Needed: the bar that joins the centre of a walking frame's pelvis to one hip. Four are made a year. Datum: the floor of the inner socket.

- It sits in two facing sockets, each 25 mm H8 and 38 deep, with floors 255 mm apart. It will be bonded there.
- 6 mm dowels enter each socket from front and back, 14 mm from its floor.
- A 6 mm braid of wires runs through the bar and turns sharply at both ends.
- The wearer's harness, 800 N, hangs from the pair of bars.
- When the wearer stands on one leg, the bending reaches 238 N m at the outer socket's mouth. The hip drive adds up to 76 N m of twist.
- Mass matters, as the wearer carries the frame along.

Bending of 238 N m at the socket's mouth settles the section. I take thick drawn 7075-T6 tube, 25.4 mm outside and 12.7 inside. The ends are turned to 24.97 mm over 38 mm, to slide into the H8 sockets. At that step the section modulus is 1,426 mm³, so the stress is 167 MPa, about a third of yield. Twist adds 76,000 / 2,852 = 27 MPa of shear.

The step is a 1 mm cone instead of a square shoulder, which spares the most loaded section a sharp corner.

The bore leaves the 6 mm braid plenty of room. Its mouths widen to 19 mm over the last 9 mm, which eases the wires' bends. But the slope leans only 19° from the bore, and sharp edges where it meets the bore and the end face could chafe the braid. So both are turned to a radius of 1 mm. The dowel holes, 14 mm from each end, are reamed together with the sockets.

The part in FreeCAD (millimetres):

```python
"""Crossbar. Tube along z whose ends are turned to fit the sockets."""

import FreeCAD as App
import Part
from FreeCAD import Vector

SLIP = 0.03  # comes off a spigot that slides into an H8 bore
TIGHT = 0.02  # holes for pressed pins are so much under size
LEAD = 0.5  # lead-in chamfer
EDGE = 1  # length of the cone at each step
TUBE_D = 25.4
BAR_BORE = 12.7
BELL_D, BELL_L = 19, 9  # the crossbar's mouths widen for the wires' bends
BELL_R = 1  # rounds the edges of these mouths, which could chafe the braid
SOCKET_D, SOCKET_DEPTH = 25, 38
BAR_PIN_D = 6
BAR_PIN_AT = 14
BAR_L = 255


def cross_hole(part, centres, along, d):
    return part.cut([Part.makeCylinder(d / 2, 2 * TUBE_D, centre - along * TUBE_D, along) for centre in centres])


Y = Vector(0, 1, 0)
Z = Vector(0, 0, 1)

fit, shoulder = (SOCKET_D - SLIP) / 2, SOCKET_DEPTH + EDGE
points = [(BAR_BORE / 2, BELL_L), (BELL_D / 2, 0), (fit - LEAD, 0), (fit, LEAD), (fit, SOCKET_DEPTH), (TUBE_D / 2, shoulder),
          (TUBE_D / 2, BAR_L - shoulder), (fit, BAR_L - SOCKET_DEPTH), (fit, BAR_L - LEAD), (fit - LEAD, BAR_L),
          (BELL_D / 2, BAR_L), (BAR_BORE / 2, BAR_L - BELL_L)]
section = Part.Face(Part.makePolygon([Vector(x, 0, z) for x, z in points + points[:1]]))
bar = section.revolve(Vector(0, 0, 0), Z, 360)
mouths = [e for e in bar.Edges if isinstance(e.Curve, Part.Circle) and e.Curve.Radius < BELL_D / 2 + 0.01]
bar = bar.makeFillet(BELL_R, mouths)  # where each bell meets the bore and the end face
bar = cross_hole(bar, [Z * BAR_PIN_AT, Z * (BAR_L - BAR_PIN_AT)], Y, BAR_PIN_D - TIGHT)  # reamed together with the socket

result = bar
Part.show(result)
```
